A hatch under an underwater vehicle's flooded nose holds two drop weights and lets them fall in an emergency. Datum is its hinge axis, a 4 mm pin across the hull, 92 mm below the hull's axis.

The shell's opening runs from 8 to 85 mm ahead of the hinge and is 96 mm wide; the hinge lugs stand 25 mm apart. Lower than 3 mm below the hinge the opening starts 4 mm ahead, and between the lugs 7 mm behind. Outside, the hatch continues the hull: 100 mm radius, turning 43 mm ahead of the hinge into an ellipse 200 mm long.

The weights, 36 mm across and 0.75 kg each, stand 33 mm ahead and 12 mm above the hinge, 24 mm to each side. At that height, 68 mm ahead, a spring pushes down with 12 N beside a 25 mm magnet. The magnet holds a steel disc, 25 x 5 mm with an 8 x 7.5 mm stem, carried here on a 2 mm rubber ring and 12 mm washer. The hatch must swing 97° in sandy sea water. Twelve a year.

The load is small: 15 N of weights in air, the 12 N spring and the magnet's pull. Jamming is the real risk, so the clearances decide the shape.

The front edge is an arc of 84 mm radius about the hinge. It keeps at least 1 mm from the shell throughout the swing, where a square edge would close the gap as it turned. The sides also have 1 mm, and the hinge bore is 4.5 mm for its 4 mm pin.

The rear edge is flat, and on both sides of the hinge tongue it lies 9.6 mm ahead of the hinge. About 20° into the swing it passes the shell's corner, 8 mm ahead and 3 mm below, at 9.6 - √(8² + 3²) = 1.06 mm. A face at 9 mm would have 1 mm while the hatch is shut, but would pass the corner at 0.46 mm, where sand can wedge.

Between the lugs the shell has no such corner, and the face stays at 9 mm. Its lower edge meets the hull's skin behind the hinge at 97° and ends the swing; at 9.6 mm the hatch would fall on to 100°.

The top is flat, so the weights stand upright and slide off. The underside follows the hull, which makes the hatch 20 mm thick at the keel and about 8 mm at its sides.

The disc's pocket is 25.8 mm wide and 6.6 mm deep, which squeezes the 2 mm ring to 1.6. The disc can then tilt to lie flat on the magnet.

PA12 doesn't rust and weighs almost nothing in water. Printing gives the double-curved skin without a mould.

The part in CadQuery (millimetres):

```python
"""Hatch, drawn at its place in the vehicle: x runs forward from the tail tip and z up from the hull's axis, so the hinge axis lies at x = 2012, z = -92."""

import cadquery as cq

SQUEEZED = 0.8  # groove depth over cord
HULL_D = 200
HULL_R = HULL_D / 2
NOSE_TIP, NOSE_LENGTH = 2255, 200
RING_D = 1990
SCREW_SET = 11  # from seam to screws
SEAM_D = RING_D - SCREW_SET
HATCH_Z = -80
HATCH_FROM = 2021
HATCH_FLANK_FROM = HATCH_FROM + 0.6  # beside the tongue, so that the rear face passes the shell's corner by 1 mm as the hatch falls
HATCH_TO = 2096
HATCH_W = 94
HINGE_X = 2012
HINGE_Z = -92
HINGE_R = 6
TONGUE_W = 24
HINGE_PIN_D = 4
MAGNET_X = 2080
MAGNET_D = 25
KEEPER_T = 5
KEEPER_CORD, KEEPER_STEM_D, KEEPER_STEM_L = 2, 8, 7.5  # the screw tightens on the end of the stem, and the keeper floats on an O-ring, so that it can settle flat on the magnet
KEEPER_WASHER = (4.3, 12, 1)
KEEPER_Z = HATCH_Z - KEEPER_T
KEEPER_FOOT_Z = KEEPER_Z - KEEPER_STEM_L


def bore(z, d, length):
    """A flat-bottomed bore, down from z on the magnet's axis."""
    return cq.Workplane("XY", origin=(MAGNET_X, 0, z)).circle(d / 2).extrude(-length)


hinge = cq.Workplane("XZ", origin=(HINGE_X, 0, HINGE_Z))

nose = (
    cq.Workplane("XY")
    .moveTo(NOSE_TIP, 0)
    .ellipseArc(NOSE_LENGTH, HULL_R, 0, 90)
    .lineTo(SEAM_D, HULL_R)
    .lineTo(SEAM_D, 0)
    .close()
    .revolve(360, (0, 0, 0), (1, 0, 0))
)

hatch = (
    cq.Workplane("XY", origin=(HATCH_FROM, 0, -HULL_R - 1))
    .box(HATCH_TO - HATCH_FROM, HATCH_W, HATCH_Z + HULL_R + 1, centered=(False, True, False))
    # The front edge is an arc about the hinge, so that it keeps its gap to the shell as the hatch falls
    .intersect(hinge.circle(HATCH_TO - HINGE_X).extrude(HULL_R, both=True))
    .intersect(nose)
)

# Between the lugs the rear face stays at HATCH_FROM: its lower edge stops the hatch on the shell
flank = cq.Workplane("XY", origin=(HINGE_X, TONGUE_W / 2, -HULL_R - 1)).box(
    HATCH_FLANK_FROM - HINGE_X, HATCH_W - TONGUE_W / 2, HATCH_Z + HULL_R + 2, centered=False
)
hatch = hatch.cut(flank).cut(flank.mirror("XZ"))

tongue = hinge.rect(HATCH_FROM - HINGE_X, 2 * HINGE_R, centered=(False, True)).extrude(TONGUE_W / 2, both=True)
hatch = (
    hatch.union(tongue)
    .union(hinge.circle(HINGE_R).extrude(TONGUE_W / 2, both=True))
    .cut(hinge.circle((HINGE_PIN_D + 0.5) / 2).extrude(TONGUE_W / 2, both=True))
    .cut(bore(HATCH_Z, MAGNET_D + 0.8, KEEPER_T + SQUEEZED * KEEPER_CORD))
    .cut(bore(HATCH_Z, KEEPER_STEM_D + 0.6, 25))
    .cut(bore(KEEPER_FOOT_Z, KEEPER_WASHER[1] + 1, 10))
)

result = hatch
```
